Stops a robot's battery from sliding out backward; removed at each battery change.

- Datum: on the base plate's top, below the middle of the battery's back face. y points backward, z up.
- Battery: 5.4 kg, 244 mm wide, standing 1.5 mm above the plate. A lip holds its front and a strap its top. Sockets on its back begin about 100 mm up.
- Base plate: M4 threads at x = ±60, y = 41.5.
- A plastic ring lies on the plate from y = 54 on.
- A deck 156 mm up ends at y = 29 above the threads; tools come from above, behind its edge.
- Battery length varies by about a millimetre, and it mustn't rattle.
- Worst load: robot carried on its back, 53 N.
- 300 needed yearly, for dry rooms.

A plain angle does this: one face against the battery, one on the plate. It is laser-cut from 1.5 mm DC01, bent once and zinc-plated, with no tool of its own.

The upright is 28 mm high, far below the sockets, and 180 mm long. If the whole 53 N presses on its top edge, the bend sees 53 × 26.5 / (180 × 1.5² / 6) = 21 MPa, which is little for this steel.

The foot is 50 mm long. It reaches past the threads and still ends short of the plastic ring. Its two holes are slots, 8 x 4.5 mm, along the battery's way out. They give an M4 screw 2 mm each way, so the fitter pushes the angle up against the pack and then tightens it.

The model, in OpenSCAD:

```openscad
// Battery retainer. Pushed up to the battery's back in its slots.

$fn = 96;
eps = 0.01;

SHEET = 1.5;
BEND_R = 1.5;
CLEAR = 4.5; // M4

RETAINER = [180, 50, 28];
RETAINER_SCREW = [60, 41];
RETAINER_SLOT = 8;

length = RETAINER[0];
foot = RETAINER[1];
high = RETAINER[2];

// Right, then left.
function pair(x, y) = [[x, y], [-x, y]];

function arc(c, r, from, to, steps = $fn / 4) =
    [for (i = [0:steps])
        let (a = from + (to - from) * i / steps)
        c + r * [cos(a), sin(a)]];

// Sheet with an upright and a foot, bent at the origin.
module folded(foot, high, width) {
    outer = BEND_R + SHEET;
    centre = [outer, outer];
    rotate([90, 0, 90])
        linear_extrude(width, center = true)
            polygon(concat(
                [[0, high]],
                arc(centre, outer, 180, 270),
                [[foot, 0], [foot, SHEET]],
                arc(centre, BEND_R, 270, 180),
                [[SHEET, high]]
            ));
}

// Slot along y, its length over the round ends.
module slot(overall, width) {
    hull()
        for (side = [-1, 1])
            translate([0, side * (overall - width) / 2])
                circle(d = width);
}

difference() {
    folded(foot, high, length);
    for (p = pair(RETAINER_SCREW[0], RETAINER_SCREW[1]))
        translate([p[0], p[1], -eps])
            linear_extrude(SHEET + 2 * eps)
                slot(RETAINER_SLOT, CLEAR);
}
```
